- Closes a small electronics box that lies in an open cable tray.
- Datum: the centre of the box's open rim.
- Rim: 23 x 132 mm outside, 3 mm corners, 20 mm wide inside.
- Two pillars for 2.2 mm tapping screws, at (7.5, -62) and (-7.5, 48) mm. They are 6.5 mm square.
- At the -66 mm end, three 2.5 mm leads lie in a notch 2.1 mm deep and 8.7 mm wide, with its middle at x = -4.5 mm. The lid must press them down.
- Inside, from -35 mm to the +66 mm end, the space below the rim is free to 1 mm at least; a lead crosses there near -35 mm. Between the notch and that place the leads lie higher, up to the lid.
- The lid must find its place before the screws are in.
- At most 3.5 mm, screw heads included, may be added to the box's height, as the tray's screw heads sit above its edge.
- Yearly need: 200.

The lid has to press on leads and sit straight with only two screws. It is a flat plate 1.5 mm thick with the box's outline, printed in PA12 powder like any small cover at this number.

One screw is 4 mm from the end where the leads enter, but 12 mm to the side of their notch's middle. Taken as a strip 15 mm wide, held at the screw, the plate gives there by 12³ / (3 x 1700 MPa x 4.2 mm⁴) = 0.08 mm for each newton. The leads stand 0.4 mm above the rim, so it does press on them, but lightly, with a few newtons at most. Both holes are 2.4 mm, free for the 2.2 mm screws.

A raised pad underneath locates the lid: 19.5 mm wide, 75 mm long and 1 mm high. Across the lid's width it has 0.25 mm of play on each side in the 20 mm opening. It runs from -20 to 55 mm, so it stays away from the lead that crosses near -35 mm.

Lengthwise, the lid finds its place by a notch in the pad, round the pillar at 48 mm. The notch runs from 44.5 to 51.5 mm and is cut in from the pad's edge to x = -4 mm. This leaves 0.25 mm of play round the pillar. With a plain pad that ended at 40 mm, before the pillar, the lid could slide 4.75 mm towards it, and further the other way, until the screws were in.

The model, in CadQuery:

```python
"""Box lid."""

import cadquery as cq

BOX_L = 132
BOX_W = 23
BOX_WALL = 1.5
LID_T = 1.5
BOARD_Y = -5
LID_SCREWS = ((7.5, -62), (-7.5, 48))
PILLAR = 6.5  # the box's pillars are square

lid = (
    cq.Workplane("XY")
    .box(BOX_W, BOX_L, LID_T, centered=(True, True, False))
    .edges("|Z")
    .fillet(3)
)

# locates the lid across its width
lip = (
    cq.Workplane("XY")
    .center(0, BOARD_Y + 22.5)
    .rect(BOX_W - 2 * BOX_WALL - 0.5, 75)
    .extrude(-1)
)

# fits round the pillar, and locates the lid lengthwise
notch = (
    cq.Workplane("XY")
    .center(*LID_SCREWS[1])
    .rect(PILLAR + 0.5, PILLAR + 0.5)
    .extrude(-1)
)

result = (
    lid.union(lip.cut(notch))
    .faces(">Z")
    .workplane(origin=(0, 0, 0))
    .pushPoints(LID_SCREWS)
    .hole(2.4)
)
```
